A camera head turns and tilts through stock bronze worm wheels, and this part drives one. The wheel has 60 teeth of module 1, is 10 mm wide and is throated for a single-start, right-hand worm of 16 mm pitch diameter with a 20° pressure angle. The head must stay put when the motor is off, and there is no brake. Measured along the axis from the middle of the mesh, 10 x 22 x 6 bearings sit from 31 to 37 mm on both sides and are pushed together with about 50 N. A stepper motor's 5 mm shaft with a flat reaches in from one end, down to 19 mm from the middle. The wheel gives up to 8 N m, which puts 266 N along this part. It runs at up to 600 rpm in grease. 200 a year.

Steel against bronze slides all the time here, so the thread has to be hard and smooth. 16MnCr5 is turned, its thread cut on the lathe, case-hardened, then polished; the bearing seats are ground afterwards to remove distortion.

One start on 16 mm gives a lead of 3.15 mm and a lead angle of 3.6°. Greased steel on bronze has a friction angle near 6°, so the wheel cannot drive the worm back and no brake is needed.

The thread is 22 mm long and 18 mm outside, about seven turns. Beside it the shaft drops to 13 mm, below the 13.6 mm root, so the cutting tool runs out freely. The same 13 mm forms the shoulders against the bearings and carries the 266 N.

The motor's shaft enters a reamed 5 mm bore, 19 mm deep, which leaves 1 mm free at its end. An M3 set screw, 25 mm from the middle, bears on the flat.

CAD program (CadQuery, mm):

```python
"""Worm."""

import math
import cadquery as cq

B6900 = (10, 22, 6)
POINT = math.tan(math.radians(31))  # length of a 118 degree drill's point, in radii

MODULE = 1
WORM_D = 16
PRESSURE = 20
BACKLASH = 0.03
HELIX = math.degrees(math.asin(MODULE / WORM_D))
WORM_LEAD = math.pi * MODULE / math.cos(math.radians(HELIX))
WORM_THREAD, WORM_COLLAR, WORM_SOCKET, WORM_SCREW_Z = 22, 13, 19, 25
EAR_IN = 31
WORM_END = EAR_IN + B6900[2]
NEMA_SHAFT = 5
WORM_SET_TAP = 3
# One half of the turned blank, from the middle to the end, as (radius, z)
WORM_BLANK = [
    (WORM_D / 2 + MODULE, WORM_THREAD / 2),
    (WORM_COLLAR / 2, WORM_THREAD / 2 + 2.5),
    (WORM_COLLAR / 2, EAR_IN - 0.3),
    (WORM_COLLAR / 2 - 0.3, EAR_IN),
    (B6900[0] / 2, EAR_IN),
    (B6900[0] / 2, WORM_END - 0.5),
    (B6900[0] / 2 - 0.5, WORM_END),
    (0, WORM_END),
]


def turned(corners):
    """A solid turned about z from a section's corners (radius, z)."""
    return cq.Workplane("XZ").polyline(corners).close().revolve(360, (0, 0, 0), (0, 1, 0))


def worm_gap(radius):
    """Width of the thread's groove along the axis."""
    return WORM_LEAD / 2 + BACKLASH + 2 * (radius - WORM_D / 2) * math.tan(math.radians(PRESSURE))


def make_bore():
    """The reamed socket for the motor's shaft, with its mouth at z = 0."""
    r, drill, sink = NEMA_SHAFT / 2, (NEMA_SHAFT - 0.2) / 2, (NEMA_SHAFT + 0.6) / 2
    drilled = WORM_SOCKET + 0.7  # Depth of the drill's full diameter.
    return turned([
        (0, 0),
        (sink, 0),
        (r, r - sink),
        (r, -WORM_SOCKET),
        (drill, -WORM_SOCKET),
        (drill, -drilled),
        (0, -drilled - POINT * drill),
    ])


def make_worm():
    worm = turned([(r, -z) for r, z in reversed(WORM_BLANK)] + WORM_BLANK)

    root, over = WORM_D / 2 - 1.2 * MODULE, WORM_D / 2 + 1.3 * MODULE
    helix = cq.Wire.makeHelix(WORM_LEAD, WORM_LEAD, WORM_D / 2)
    one_turn = (
        cq.Workplane("XZ")
        .polyline([
            (root, -worm_gap(root) / 2),
            (over, -worm_gap(over) / 2),
            (over, worm_gap(over) / 2),
            (root, worm_gap(root) / 2),
        ])
        .close()
        .sweep(cq.Workplane(obj=helix), isFrenet=True)
    )
    for k in range(-5, 4):
        worm = worm.cut(one_turn.translate((0, 0, (k + 0.5) * WORM_LEAD)))

    set_screw = (
        cq.Workplane("YZ", origin=(WORM_COLLAR / 2, 0, WORM_SCREW_Z))
        .circle(WORM_SET_TAP / 2)
        .extrude(-(WORM_COLLAR / 2 - 1.5))
    )
    return worm.cut(make_bore().translate((0, 0, WORM_END))).cut(set_screw)


result = make_worm()
```
